When a lifting magnet is switched off, a little residual pull remains, and a sprung pin in the centre pole must push the steel plate away. It works in water and in a strong magnetic field.

Measured inward from the magnet's face, a plain 6 mm bore runs from 0.6 to 4.3 mm. Beyond a short lead-in, a 118° cone reaches 7.2 mm diameter at 5 mm and opens into a 7.4 mm chamber. From 8 mm on, the room is only 6.6 mm across. The spring, 6.3 mm outside and 4.1 mm inside, reaches from 6 mm to a fixed floor at 18 mm. It pushes with 47 to 70 N.

The pin must stand 1 mm proud, go flush under the plate, and stop 0.5 mm further so that a knock can't crush the spring. An O-ring 4 x 1.2 must seal it in the plain bore throughout. It is fitted from behind, before the plug that holds the 6.6 mm room and its floor is screwed in. 2,000 are needed a year.

Austenitic stainless 303 resists the water and isn't held by the field. The pin is round throughout, so it is turned from bar. Nose, groove, stop cone and collar are cut in one holding, which keeps them concentric.

The 5.9 mm nose has 0.1 mm of play in the bore. The O-ring's groove is 4.1 mm across and 1.6 mm wide, centred 1.9 mm behind the magnet's face. That squeezes the cord by 21%. At full stroke the groove's rear edge is at 4.2 mm, still in the plain bore.

A 7.2 mm collar, 1 mm thick, carries the spring. Its front is a 118° cone that matches the seat and stops the pin at 1 mm proud. Behind it a 3.8 mm stem guides the spring from inside and ends at 16.5 mm. The 1.5 mm left to the floor is the whole stroke, so the stem takes a knock instead of the coils.

The model, in CadQuery:

```python
"""Ejector pin."""

from math import radians, tan
import cadquery as cq

GUIDE_L = 5
STOP_ANGLE = 118  # the collar stops on the drill's cone, which is also a funnel for the pin's seal
PIN_D = 5.9
PIN_PROUD = 1
PIN_CHAMFER = 0.3
PIN_CENTRE_D = 1.6  # centre mark in the tip
PIN_CENTRE_ANGLE = 120
COLLAR_D = 7.2
COLLAR_T = 1
STEM_D = 3.8  # guides the spring and stops on the fixed floor behind it
STROKE = PIN_PROUD + 0.5  # past flush, so that the load lies on the outer pole
SPRING_FITTED = 12
SPRING_Z = GUIDE_L + COLLAR_T
SPRING_END = SPRING_Z + SPRING_FITTED
STEM_END = SPRING_END - STROKE
SEAL_Z = 1.9
SEAL_GROOVE_D = 4.1
SEAL_GROOVE_W = 1.6


def stop_z(d):
    """The height of the collar's stop cone at diameter d."""
    return GUIDE_L - (COLLAR_D - d) / 2 / tan(radians(STOP_ANGLE / 2))


def make_ejector_pin():
    """Austenitic, so that the field doesn't hold it back."""
    profile = [
        # centre mark
        (0, -PIN_PROUD + PIN_CENTRE_D / 2 / tan(radians(PIN_CENTRE_ANGLE / 2))),
        (PIN_CENTRE_D / 2, -PIN_PROUD),
        (PIN_D / 2 - PIN_CHAMFER, -PIN_PROUD),
        (PIN_D / 2, -PIN_PROUD + PIN_CHAMFER),
        # seal groove
        (PIN_D / 2, SEAL_Z - SEAL_GROOVE_W / 2),
        (SEAL_GROOVE_D / 2, SEAL_Z - SEAL_GROOVE_W / 2),
        (SEAL_GROOVE_D / 2, SEAL_Z + SEAL_GROOVE_W / 2),
        (PIN_D / 2, SEAL_Z + SEAL_GROOVE_W / 2),
        # stop cone
        (PIN_D / 2, stop_z(PIN_D)),
        (COLLAR_D / 2, GUIDE_L),
        # collar and stem
        (COLLAR_D / 2, SPRING_Z),
        (STEM_D / 2, SPRING_Z),
        (STEM_D / 2, STEM_END - PIN_CHAMFER),
        (STEM_D / 2 - PIN_CHAMFER, STEM_END),
        (0, STEM_END),
    ]
    return cq.Workplane("XZ").polyline(profile).close().revolve(360, (0, 0), (0, 1))


result = make_ejector_pin()
```
